A wooden drawer box runs on flat runners in a dresser and must not skew when it is pulled by one corner. Design the piece that steers it.

It sits on a level surface made of a front rail, from 22 to 67 mm behind the dresser's face, and a runner glued to that rail, from 67 to 490 mm. The runner is 74 mm wide and centred on the 34 mm frame member between two drawer openings. At the two ends its centreline lies 17 mm outside the last opening. Each drawer is 3 mm narrower than its opening. Its sides are 16 mm thick, run on the same surface and end at 490 mm when shut. The rear of a drawer can rise 3 mm.

A corner pull gives about 65 N sideways. The faces rub at every opening. Four per dresser makes 160 a year.

The steering faces should continue the sides of the drawer openings, so the piece is 34 wide, like the frame member in front of it. The drawer then has the same 1.5 mm each side all the way in, and 20 mm of runner is left for its 16 mm side.

The length is 468, from just behind the frame to the drawer's rear end at 490, so a drawer is steered from its first movement to its last.

At 16 high, it still overlaps the drawer side by 13 mm when the rear has risen 3.

Pine against pine runs well once waxed. The piece is glued to the runner over 34 by 423 mm, against which 65 N is nothing. It is a plain strip cut to length, with no machining.

CAD program (CadQuery, mm):

```python
"""Guide. y = 0 is its front end, 22 mm behind the dresser's face; z = 0 is the surface it sits on."""

import cadquery as cq

T = 22  # thickness of the frame, behind which the guide begins
DEPTH = 550
PLY_T = 9
BACK_Y = DEPTH - PLY_T
DIVIDER_W = 34
CROSS_W = 45
END_PLAY = 6  # gap from the runner to the rear rail, which comes 5 nearer as the dresser's end panels dry from 12 to 8 %
RUNNER_L = BACK_Y - T - 2 * CROSS_W - END_PLAY
GUIDE_H = 16

result = cq.Workplane("XY").box(
    DIVIDER_W, CROSS_W + RUNNER_L, GUIDE_H, centered=(True, False, False)
)
```
